Cooling air for a microwave oven's magnetron and transformer, about 17 litres a second, comes from one axial fan wheel. It runs inside a plastic ring of 100 mm bore on a motor shaft 4 mm thick, whose last 7 mm have a flat 1.5 mm from the axis; the motor's body begins 28 mm behind the shaft's tip. The air must flow away from the motor. Seen from its tip, the shaft turns clockwise, 38 to 47 times a second, for up to 30 minutes at a time in a room of up to 35 °C. The wheel must not work loose on the shaft, and 200,000 are needed a year.

I mould the wheel in PP as one piece. At 96 mm across it leaves 2 mm to the ring, and its tips run at no more than π × 0.096 × 47 = 14 m/s.

Four blades, 1.6 mm thick, are set at 20 degrees. Without slip or back pressure they would move about 21 litres a second at 38 turns: 2π × 0.034 × 38 × tan 20° gives 3 m/s through 72 cm². That leaves some margin over 17, which must be measured in the oven. Seen along the axis each blade covers about 58 degrees of its 90, so none overlaps the next and the mould opens straight, without slides.

The hub is 10 mm thick and 16 mm long. Its front 7 mm fit the shaft and its flat, with 0.05 mm of squeeze on the diameter, and the rest is bored to 5.2 mm so that the wheel slides on easily. A slit 3 mm deep in the hub's end lets a spring ring draw it tight.

CAD program (CadQuery, mm):

```python
"""Fan blade."""

from math import atan, cos, sin
import cadquery as cq

FAN_D = 96
FAN_PITCH = 20
BLADES = 4
FAN_HUB_D = 10
HUB_L = 16
FAN_SEAT = 7
DRAFT = 0.6


def flatted(d, flat, length):
    """A shaft's end with one flat, that far from its axis."""
    beyond = cq.Workplane("XY").box(d, 2 * d, length, centered=(False, True, False))
    return cq.Workplane("XY").circle(d / 2).extrude(length).cut(beyond.translate((flat, 0, 0)))


half_angle = atan(0.55)
tip_x, tip_y = FAN_D / 2 * cos(half_angle), FAN_D / 2 * sin(half_angle)
plan = (
    cq.Workplane("XY", origin=(0, 0, -FAN_D / 4))
    .moveTo(0, 0)
    .lineTo(tip_x, -tip_y)
    .threePointArc((FAN_D / 2, 0), (tip_x, tip_y))
    .close()
    .extrude(FAN_D / 2)
    .edges("|Z")
    .edges(">X")
    .fillet(10)
)
blade = (
    cq.Workplane("XY")
    .box(FAN_D, FAN_D, 1.6, centered=(False, True, True))
    .rotate((0, 0, 0), (1, 0, 0), FAN_PITCH)
    .intersect(plan)
)

fan = (
    cq.Workplane("XY")
    .circle(FAN_HUB_D / 2)
    .extrude(HUB_L / 2, taper=DRAFT)
    .mirror("XY", union=True)
)
for i in range(BLADES):
    fan = fan.union(blade.rotate((0, 0, 0), (0, 0, 1), i * 360 / BLADES))

bore = (
    cq.Workplane("XY", origin=(0, 0, -HUB_L / 2))
    .circle(5.2 / 2)
    .extrude(HUB_L - FAN_SEAT, taper=DRAFT)
)
seat = flatted(3.95, 1.5, FAN_SEAT).translate((0, 0, HUB_L / 2 - FAN_SEAT))
# a ring draws this slit shut
slit = cq.Workplane("YX", origin=(0, 0, HUB_L / 2)).rect(12, 1).extrude(3, taper=DRAFT)

result = fan.cut(bore).cut(seat).cut(slit)
```
